A wire basket with a tablet in it hangs and turns on this part at up to 200 rpm, in media down to 0.1 M hydrochloric acid; two per instrument make 400 a year. Heights at work are from the vessel's inside bottom: a drive disc with a 9.53 mm bore is welded on between heights 60 and 67, a collet of 9.45 mm bore grips at 259 to 273, a 9.53 mm guide bore lies at 360 to 392 with an O-ring of 9 mm bore near its top, and the instrument's roof is at 396. The user pushes the shaft in from below and sets its height by hand from above the roof.

Guide, collet and disc all call for the same diameter, so the shaft is a plain ground bar of 9.5 mm. That leaves 0.03 mm in the guide and lets the slit collet close on it. The height can be set anywhere, because there is no shoulder or groove for the collet to miss.

It is 410 mm long. The lower end is flush with the underside of the disc at height 60, so no crevice opens inside the basket. The upper end reaches height 470, which leaves 74 mm above the roof for fingers.

The top has a 1 mm chamfer. It narrows the end to 7.5 mm, so the shaft finds the 9 mm O-ring and spreads it without cutting it. The lower end stays square for the weld.

The material is 316 stainless for the acid media, cut and chamfered on the lathe, then passivated after welding.

The part in build123d (millimetres):

```python
"""Basket shaft. Its lower end is z = 0, which is height 60 at work; z points up."""

from build123d import *

SHAFT_D = 9.5
SHAFT_L = 445
BASKET_H = 37
DRIVE_SPIGOT_H = 2
BASKET_SHAFT_L = SHAFT_L - BASKET_H + DRIVE_SPIGOT_H


def turned(*profile):
    """The half section (radius, z) of a round piece."""
    with BuildSketch(Plane.XZ) as section:
        Polygon(*profile, align=None)
    return section.sketch


r = SHAFT_D / 2
with BuildPart() as shaft:
    revolve(turned((0, 0), (r, 0), (r, BASKET_SHAFT_L - 1), (r - 1, BASKET_SHAFT_L), (0, BASKET_SHAFT_L)), Axis.Z)

result = shaft.part
```
